Six tap leads from each outer coil of a 6 kV transformer cross over a steel clamp on their way to the switch. We need a support there to which they can be tied.

Sizes are in mm. The datum is the midpoint between two M8 tapped holes, 88 apart, in the clamp's level top face.

- Clamp flange: 10 thick, from 30 on the core's side of the holes to 20 on the other. Beyond its inner edge there is free space below, where a tie can be passed round.
- Leads: 9.4 thick with their sleeves, square to the line of holes, 22 apart and symmetrical about the datum. Their centres run 30 above the clamp.
- Insulation: 25 between sleeve and earthed metal. Screws of glass laminate are available, M8 x 16, with heads 13 wide and 8 high.

Forces are small: in a short circuit 960 A flows, with a first peak of up to 2.55 x 960 = 2450 A, and two leads then push with 2 x 10⁻⁷ x 2450² / 0.022 = 55 N a metre. The oil reaches 100 °C. Plan for 1000 a year.

With the forces this small, insulation and access for the ties shape the rail. It is a batten of densified wood, 160 x 70 x 25, sawn, drilled and counterbored. At 25 high it keeps the required distance to the clamp, and the leads rest on it: their undersides run at 30 - 4.7 = 25.3.

It overhangs the flange by 25 toward the core. Seven 8 mm holes stand in that overhang, 15 beyond the flange's edge, so a tie can go down one hole and up the next. They are 22 apart and lie midway between the leads, which gives each lead a hole on either side.

The two screws sit in 15 mm counterbores that leave 6 of wood under the heads. An M8 x 16 screw then reaches 10 into the clamp, its full thickness, and the head lies 11 below the leads' level. Glass-laminate screws keep earthed metal out of the rail.

CAD program (CadQuery, mm):

```python
"""Lead rail. It overhangs the upper clamp, and the leads of an outer coil are tied down between its holes."""

import cadquery as cq

HOLE_LINE = 127  # from the core's middle, as is RAIL_TIE_Y; here the clamp's holes lie on y = 0, and the core toward -y
LEAD_PITCH = 22
BRIDGE_W = 30
RAIL_L = 160
RAIL_W = 70
RAIL_H = 25
RAIL_SCREWS = 4 * LEAD_PITCH
RAIL_GRIP = 6
RAIL_COUNTERBORE = 15
RAIL_TIE_Y, RAIL_TIE_HOLE = 82, 8
TAPS = 6
CLEAR = {8: 9, 10: 11, 12: 14, 16: 18}

result = (
    cq.Workplane("XY")
    .center(0, (BRIDGE_W - RAIL_W) / 2)
    .box(RAIL_L, RAIL_W, RAIL_H, centered=(True, True, False))
    .faces(">Z")
    .workplane(origin=(0, 0, RAIL_H))
    .rarray(RAIL_SCREWS, 1, 2, 1)
    .cboreHole(CLEAR[8], RAIL_COUNTERBORE, RAIL_H - RAIL_GRIP)
    .faces(">Z")
    .workplane(origin=(0, RAIL_TIE_Y - HOLE_LINE, RAIL_H))
    .rarray(LEAD_PITCH, 1, TAPS + 1, 1)
    .hole(RAIL_TIE_HOLE)
)
```
